Design a cover for the open outer end of a rover's suspension pivot. The pivot is a tube of 63.5 mm outside and 58.5 mm inside diameter, and its mouth has a 20° lead-in, 1.6 mm long. In two of the four places the end of a shaft lies 7.5 mm inside the mouth.

The cover carries no load, but must keep out sand and splashes and stay in place over bumps. Students take it off to reach cables and a retaining ring, with nothing more than a flat blade. Eight a year are needed.

A round cover in small numbers is a turning job, here from 6061-T6 bar of the tube's own diameter. It should seal and hold without screws, so one O-ring does both. The 2 mm cord lies in a groove with 1.7 mm to the bore, which squeezes it by 15 %.

The spigot is 58.2 mm across and 6 mm long, so it stops 1.5 mm short of the shaft's end. That leaves room for the 2.8 mm groove with a land on each side.

The rim is 2 mm thick and flush with the tube. A seam under it, 0.8 mm wide and 1 mm deep, lets a blade in. The outer face has a 14 mm recess, 3.5 mm deep. The spigot is solid, which keeps turning simple but makes the cap weigh about 56 g.

The part in FreeCAD (millimetres):

```python
"""Pivot cap."""

import FreeCAD as App
import Part
from FreeCAD import Vector

TUBE_D = 63.5
LEG_BORE = 58.5
TUBE_R = TUBE_D / 2
LEAD_IN = 0.5
GLAND_DEPTH = 1.7
GLAND_W = 2.8
GLAND_LAND = 1.4
CAP_T = 2
CAP_SPIGOT = 6
CAP_EYE = 14
CAP_SEAM = (1, 0.8)


def outline(points):
    """A closed outline; a third number at a corner is its chamfer."""
    corners = []
    for before, point, after in zip([points[-1], *points], points, [*points[1:], points[0]]):
        here = Vector(point[0], 0, point[1])
        if len(point) > 2:
            for p in (before, after):
                corners.append(here + (Vector(p[0], 0, p[1]) - here).normalize() * point[2])
        else:
            corners.append(here)
    return Part.Face(Part.makePolygon([*corners, corners[0]]))


def section(*points):
    """Half of a round piece, as (radius, z) corners."""
    return outline(points)


def gland(bore, r, end):
    """The corners of an O-ring's groove in a spigot of radius r, whose end lies at the lowest z."""
    root, low = bore / 2 - GLAND_DEPTH, end + GLAND_LAND
    return (r, end, LEAD_IN), (r, low), (root, low), (root, low + GLAND_W), (r, low + GLAND_W)


eye = CAP_EYE

spigot, (depth, gap) = LEG_BORE / 2 - 0.15, CAP_SEAM
middle = [(0, -1.5), (0, -CAP_SPIGOT)] if eye else [(0, CAP_T), (0, 0), (spigot - 4, 0), (spigot - 4, -CAP_SPIGOT)]
profile = section(*middle, *gland(LEG_BORE, spigot, -CAP_SPIGOT), (spigot, 0), (TUBE_R - depth, 0), (TUBE_R - depth, gap), (TUBE_R, gap), (TUBE_R, CAP_T, LEAD_IN),
                  *([(eye / 2, CAP_T, LEAD_IN), (eye / 2, -1.5)] if eye else []))

result = profile.revolve(Vector(0, 0, 0), Vector(0, 0, 1), 360)
Part.show(result)
```
